The front caster of a robot vacuum cleaner swivels on this part, and owners pull the caster out by hand to clear it of hair. Counting height from the mouth of the chassis socket, the bore above is 4.2 mm wide at its blind end, at 23 mm, and widens to 4.4 mm at the mouth; a plastic finger beside it snaps in with a barb between 19.1 and 21 mm, 1.65 mm from the axis. The caster's plastic cup has a 3.9 mm bore from 6.4 to 1.8 mm below the mouth and must not turn or slip on the part. At worst the robot's 32 N rests on a roller 8 mm behind the axis while a step pushes with 14 N, 22.5 mm below the mouth. The yearly need is 50,000.

Both loads bend the stem at the mouth of the socket: 32 × 8 + 14 × 22.5 = 571 N mm. On a 4 mm shank that is 91 MPa, which mild steel carries easily and a plastic pin would not.

Cold heading forms it from wire without chips. A collar 6.4 mm across and 1.2 mm thick sits on the cup and passes the weight down to it. Below the collar, a rolled knurl grips the cup's bore.

The top runs to a point with a 1 mm flat, which bears on the blind end of the socket. Friction there acts on almost no radius, so the weight hardly hinders the swivel. The same cone pushes the finger aside when the stem goes in. A rolled groove, 3.2 mm in diameter, takes the barb with 0.05 mm to spare. Zinc plating protects the steel from damp floors.

The part in OpenSCAD (millimetres):

```openscad
// Caster stem. Knurled in the cup, where it is drawn as a plain cylinder. It turns on its pointed tip, and pulls out of the chassis by hand for cleaning.
// z counts up from the floor that the robot stands on; the mouth of the chassis socket is at z = 26.

$fn = 96;

stem_d = 4;
stem_foot = 19.6;
stem_collar = [24.2, 25.4];
stem_collar_d = 6.4;
stem_groove = [45.1, 47];
stem_top = 49;
stem_groove_d = 3.2;

// A profile of [radius, height] turned about z.
module stem() {
    r = stem_d / 2;
    collar = stem_collar_d / 2;
    groove = stem_groove_d / 2;

    rotate_extrude()
        polygon([
            [0, stem_foot],
            [r - 0.3, stem_foot],
            [r, stem_foot + 0.4],
            [r, stem_collar[0]],
            [collar, stem_collar[0]],
            [collar, stem_collar[1]],
            [r, stem_collar[1]],
            [r, stem_groove[0]],
            [groove, stem_groove[0]],
            [groove, stem_groove[1]],
            [r, stem_groove[1]],
            [r, stem_top - 1.4],
            [0.5, stem_top],
            [0, stem_top]
        ]);
}

stem();
```
